A robot thumb swings on an axle whose upper ball bearing, 5 mm across and 2.3 mm wide, is laid sideways into an open half-seat in the palm. Design the part that closes the other half and stops the thumb sliding out.

The axle is x, with x = 0 at the bearing's face toward the thumb and minus away from it. The palm's half ends at the plane y = 0; the part fills the side y > 0. A screw head, 3.8 mm across and 1.3 mm high, turns with the axle beyond the bearing. Toward the thumb, a 4.8 mm spigot runs to a cone 8.4 mm across at x = 4. The palm's recess ends at x = −12.5, and its back face is at z = −10. An M2 × 20 screw from that face passes (−9.4, 5.8), parallel to z, into a nut in the palm. The recess has a roof at z = 3, against which this screw draws the part. The roof ends at x = −6.3; from there toward the thumb the recess is open above.

A grip pushes the bearing out with 16 N and along the axle with 5 N. 100 a year.

The cap has to hold half of a small bearing without touching what turns. It is printed solid in PETG, standing on its rear so that the round seat prints upright.

The seat is drawn 5.2 mm across. It prints 0.1 to 0.2 mm smaller, which gives a push fit. Behind it a lip meets only the outer ring and leaves 0.1 mm of end play. The 4.3 mm bore beyond, 1.8 mm deep, clears the turning screw head.

One countersunk M2 screw holds the cap, 8.3 mm from the bearing's middle. The 16 N would swing the cap about it, so the body runs on 2.9 mm past the screw and bears on the palm's flat face there: 16 × 8.3 / 2.9 = 46 N.

A quarter-round skirt runs along the spigot. It stays 0.4 mm clear of it and stops 0.4 mm short of the cone.

The part in build123d (millimetres):

```python
"""Thumb bearing cap. Closes the seat of the rotator's upper bearing; its lip keeps the thumb from sliding out. The brief's x = 0 lies at x = -26 here; y and z are the same"""

from build123d import *

SCREW_HEAD = 4.48
SCREW_HOLE = 2.2
SINK_D = 4.6
BEARING_W = 2.3
PUSH_SEAT_D = 5.2
SEAT_PLAY = 0.15
BACK = 4.5
ROTATOR = Pos(-18.3, 18.7, 14.5) * Rot(0, 0, -15)
CONE_END = -22
CONE_END_R = 4.2
SPIGOT_END = -26
SPIGOT_R = 2.4
INDEX_FACE = -32.3
INDEX_CORNER = 9.3
HEAD_ROOM_D, HEAD_ROOM_L, END_PLAY = 4.3, 1.8, 0.1  # behind each end bearing, for the head of its screw; between the upper one and the cap's lip
CAP_END, CAP_TOP, CAP_SCREW, HOUSING_R = -38.5, 3, (-35.4, 5.8), 5


def turned(profile):
    """A body of revolution about z from its (radius, z) corners."""
    with BuildPart() as body:
        with BuildSketch(Plane.XZ):
            Polygon(*profile, align=None)
        revolve(axis=Axis.Z)
    return body.part


ALONG_X = Rot(0, 90, 0)
FLIPPED = Rot(180, 0, 0)


def countersink(depth, above=6, hole=SCREW_HOLE):
    """For a screw whose head lies in z = 0."""
    r = hole / 2
    return turned([(0, -depth), (r, -depth), (r, r - SCREW_HEAD / 2), (SINK_D / 2, (SINK_D - SCREW_HEAD) / 2), (SINK_D / 2, above), (0, above)])


def upper_seat(end):
    r = PUSH_SEAT_D / 2
    return ALONG_X * turned([(0, SPIGOT_END + 1), (r, SPIGOT_END + 1), (r, SPIGOT_END - BEARING_W - END_PLAY), *end])


CAP_HEAD = Pos(*CAP_SCREW, BACK - ROTATOR.position.Z) * FLIPPED

floor, ring, front = BACK - ROTATOR.position.Z, SPIGOT_END - BEARING_W - END_PLAY, SPIGOT_END - 0.1
with BuildPart() as cap:
    with BuildSketch(Plane.XY.offset(floor)):
        Polygon((CAP_END + SEAT_PLAY, 0), (front, 0), (front, HOUSING_R), (INDEX_FACE, INDEX_CORNER), (CAP_END + SEAT_PLAY, INDEX_CORNER + 2.3), align=None)
    extrude(amount=CAP_TOP - floor)
    # round housing, which runs on as a skirt to the rotator's cone
    skirt = CONE_END - 0.4
    with BuildSketch(Plane.XY):
        Polygon((INDEX_FACE + SEAT_PLAY, 0), (front, 0), (front, SPIGOT_R + 0.4), (skirt, SPIGOT_R + 0.4), (skirt, CONE_END_R + 0.3), (front, HOUSING_R - 0.1),
                (INDEX_FACE + SEAT_PLAY, HOUSING_R - 0.1), align=None)
    revolve(axis=Axis.X, revolution_arc=90)
    add(upper_seat([(HEAD_ROOM_D / 2, ring), (HEAD_ROOM_D / 2, ring - HEAD_ROOM_L), (0, ring - HEAD_ROOM_L)]), mode=Mode.SUBTRACT)
    add(CAP_HEAD * countersink(16, 1), mode=Mode.SUBTRACT)

result = cap.part
```
